A servo case, 30.5 x 16 mm, needs its lower closure, from the base up to a seam at 9.2 mm. Four 1.4 mm screws enter from below at ±13.55 and ±6.3 mm from the centre; their heads, 2.7 mm across and 1.15 mm high, may not stand below the base. A 12 x 10 mm motor stands 7.8 mm from the middle, its rear face 1.4 mm above the base, with a 4 mm boss 0.6 mm long below that; it must be held up against its seat without glue. At the opposite end a soft grommet, 6.5 mm wide at its waist and 7.7 mm at its outer flange, brings out the wires at the seam and is squeezed from 3.1 to 2.6 mm. The shell above has locating lips along both sides and the motor's end, 0.6 mm thick and 0.7 mm in from the outer faces, which reach 0.8 mm below the seam. The servo rides in a toy truck and takes knocks. Yearly need: 200,000.

The part is a plain tray with some precise spots inside, so it is moulded in nylon in a two-plate mould, with 1.3 mm walls and a 1 mm floor.

Corner reliefs 1.25 mm deep take the screw heads, which end 0.1 mm inside the base. Solid corner posts above them take the screws' pull, and steps on the floor keep 0.8 to 1 mm of wall round each relief.

The motor's length varies, and a flat floor would either leave it loose or hold the seam open. Two ribs with crests about 0.2 mm wide rise to 1.44 mm instead. They are 0.04 mm too high, and crush as the screws close the case. A shallow well clears the motor's rear boss.

The end wall has a notch 2.6 mm deep, 6.5 mm wide inside and 7.7 mm outside, so the grommet's flange sits in a step. Rebates along the rim take the locating lips of the shell above.

CAD program (CadQuery, mm):

```python
"""Bottom cover."""

import math
import cadquery as cq

CASE_L, CASE_W, CASE_R = 30.5, 16, 1.2
LOWER_SEAM_Z = 9.2
DRAFT = 0.6
WALL, FLOOR = 1.3, 1
LEAD_IN = 0.3
INSIDE_R = 0.4
LIP_T, LIP_H, LIP_PLAY = 0.6, 0.8, 0.1  # lap joint at the seam
RIB_T = 1.1
SCREW_X, SCREW_Y = 13.55, 6.3
SCREW_CLEAR_D = 1.8
POST_R = 1.65
RELIEF_R, RELIEF_H = 1.55, 1.25  # the heads lie just inside the base
EDGE_R = 0.25
MOTOR_D = 12
MOTOR_REAR_Z = 1.4
MOTOR_BOSS_D = 4
MOTOR_BOSS_WELL = 0.3
MOTOR_GRIP = 0.04
MOTOR_REST_L, MOTOR_REST_PITCH = 6, 6.4
STAGE_1_CENTRES = 6.8
STAGE_4_CENTRES = 8.7
OUTPUT_X = -7.7
PIN_A_X = OUTPUT_X + STAGE_4_CENTRES
MOTOR_X = PIN_A_X + STAGE_1_CENTRES
GEAR_ROOM = 0.2
NOTCH_W, NOTCH_MOUTH_W, NOTCH_H = 6.5, 7.7, 2.6


def level(z):
    return cq.Workplane("XY", origin=(0, 0, z))


def lean(height, angle=DRAFT):
    return height * math.tan(math.radians(angle))


def corner_blocks(z, r, height):
    """The four corners of the case, each out to r round its screw."""
    side = 4 * POST_R
    return (
        level(z)
        .rarray(2 * (SCREW_X - r) + side, 2 * (SCREW_Y - r) + side, 2, 2)
        .rect(side, side)
        .extrude(height)
        .edges("|Z")
        .fillet(r)
    )


def outline(z, inset, r):
    """The case outline moved in by inset, less the corners out to r round each screw."""
    x, y = CASE_L / 2 - inset, CASE_W / 2 - inset
    a, b = SCREW_X - r, SCREW_Y - r
    return (
        level(z)
        .moveTo(x, -b)
        .lineTo(x, b)
        .lineTo(SCREW_X, b)
        .tangentArcPoint((a, SCREW_Y), relative=False)
        .lineTo(a, y)
        .lineTo(-a, y)
        .lineTo(-a, SCREW_Y)
        .tangentArcPoint((-SCREW_X, b), relative=False)
        .lineTo(-x, b)
        .lineTo(-x, -b)
        .lineTo(-SCREW_X, -b)
        .tangentArcPoint((-a, -SCREW_Y), relative=False)
        .lineTo(-a, -y)
        .lineTo(a, -y)
        .lineTo(a, -SCREW_Y)
        .tangentArcPoint((SCREW_X, -b), relative=False)
        .close()
    )


def room(mouth, end):
    """The inside of a shell between its walls and corner posts, narrowing from its mouth by the draft."""
    inset = lean(mouth - end)
    sections = [
        outline(mouth, WALL, POST_R).val(),
        outline(end, WALL + inset, POST_R + inset).val(),
    ]
    inside = cq.Workplane(obj=cq.Solid.makeLoft(sections, True))
    return inside.faces("<Z").edges().fillet(INSIDE_R)


cover = (
    level(LOWER_SEAM_Z)
    .placeSketch(cq.Sketch().rect(CASE_L, CASE_W).vertices().fillet(CASE_R))
    .extrude(-LOWER_SEAM_Z, taper=DRAFT)
    .faces("<Z")
    .edges()
    .fillet(EDGE_R)
)
cover = cover.cut(room(LOWER_SEAM_Z, FLOOR))

# Rebates for the locating lips, with none at the cable end
rebate_h = LIP_H + 2 * LIP_PLAY
rebates = outline(
    LOWER_SEAM_Z, WALL - LIP_T - LIP_PLAY, POST_R + 3 * LIP_PLAY
).extrude(-rebate_h)
cable_end = (
    level(LOWER_SEAM_Z)
    .center(-CASE_L / 2, 0)
    .rect(3 * WALL, 2 * SCREW_Y)
    .extrude(-rebate_h)
)
cover = cover.cut(rebates.cut(cable_end))

# Corner reliefs for the screw heads, each on a step inside
steps = (
    corner_blocks(FLOOR, RELIEF_R + FLOOR, FLOOR)
    .intersect(level(FLOOR).rect(CASE_L - WALL, CASE_W - WALL).extrude(FLOOR))
    .cut(level(FLOOR).center(MOTOR_X, 0).circle(MOTOR_D / 2 + GEAR_ROOM).extrude(FLOOR))
)
cover = cover.union(steps).cut(corner_blocks(0, RELIEF_R, RELIEF_H))
cover = cover.cut(
    level(LOWER_SEAM_Z)
    .rarray(2 * SCREW_X, 2 * SCREW_Y, 2, 2)
    .circle(SCREW_CLEAR_D / 2)
    .extrude(-LOWER_SEAM_Z, taper=DRAFT)
)

# Two sharp-crested rests are crushed against the motor's end cap, and hold it up against its seat
cover = cover.union(
    level(FLOOR)
    .center(MOTOR_X, 0)
    .rarray(1, MOTOR_REST_PITCH, 1, 2)
    .rect(MOTOR_REST_L, RIB_T)
    .extrude(MOTOR_REAR_Z + MOTOR_GRIP - FLOOR, taper=45)
)
cover = cover.cut(
    level(FLOOR)
    .center(MOTOR_X, 0)
    .circle(MOTOR_BOSS_D / 2 + LEAD_IN)
    .extrude(-MOTOR_BOSS_WELL)
)

# Stepped notch, in which the shell above squeezes the grommet onto the wires
for length, width in ((3 * WALL, NOTCH_W), (WALL, NOTCH_MOUTH_W)):
    cover = cover.cut(
        level(LOWER_SEAM_Z)
        .center(-CASE_L / 2, 0)
        .rect(length, width)
        .extrude(-NOTCH_H)
    )

result = cover
```
